- Ends a tubular post at the top and holds down a shelf.
- Below it: a stainless 304 tube, 16 mm outside, bored 14 mm for a depth of 9 mm. The tube's far end is already closed. The joint is permanent and must not show.
- Above it: a shelf 8 mm thick with a 5.5 mm hole, a 1 mm washer, and an M5 dome nut threaded 6 mm deep.
- The shelf's underside is to lie 4 mm above the tube's end.
- Each post carries 16 N down and up to 13.7 N sideways.
- Hexane and water get on it. Quantity: 400 a year.

A permanent joint that doesn't show means welding the rim to the tube and polishing it flush, so the piece is turned from the same stainless 304. Its 4 mm rim is as wide as the tube. Under it, a spigot 13.94 mm across and 8 mm long centres the piece in the bore, with a 1 mm lead at its end.

The tube's other end is closed, so air heated by welding would blow out through the molten seam. A 2.5 mm hole drilled right through, 4.8 mm off the axis, lets it escape. It opens beside the stud under the shelf's face, which covers it later.

The M5 stud is 14 mm long: 8 mm for the shelf, 1 mm for the washer and 5 mm in the nut, which leaves 1 mm before its dome. Only the last 8 mm are threaded, so most of the shelf's hole sees a plain shank.

The model, in build123d:

```python
"""Post stud, drawn upside down: the shelf lies against the rim's face at z = 0, and the stud points to -z. The hole, which the shelf covers, vents the tube while it is welded"""

from build123d import *

POST_D = 16
POST_BORE = 14
PLUG_D, PLUG_L, PLUG_RIM, PLUG_LEAD = POST_BORE - 0.06, 8, 4, 1  # a slip fit
WELD_VENT_D, WELD_VENT_R = 2.5, 4.8
STUD_D = 5
STUD_L = 14
STUD_CHAMFER = 0.6


def turned(*corners):
    """Half of an axial section, from (radius, z) corners."""
    with BuildSketch(Plane.XZ) as section:
        with BuildLine():
            Polyline(*corners, close=True)
        make_face()
    return section.sketch


def plug_section(d, length):
    """A stud, a rim as wide as the tube, and the spigot that centres it there until the rim is welded."""
    end = PLUG_RIM + PLUG_L
    stud = (0, -length), (d / 2 - STUD_CHAMFER, -length), (d / 2, STUD_CHAMFER - length), (d / 2, 0)
    return turned(*stud, (POST_D / 2, 0), (POST_D / 2, PLUG_RIM), (PLUG_D / 2, PLUG_RIM), (PLUG_D / 2, end - PLUG_LEAD), (PLUG_D / 2 - PLUG_LEAD / 2, end), (0, end))


with BuildPart() as stud:
    revolve(plug_section(STUD_D, STUD_L))
    with Locations((WELD_VENT_R, 0)):
        Hole(WELD_VENT_D / 2)

result = stud.part
```
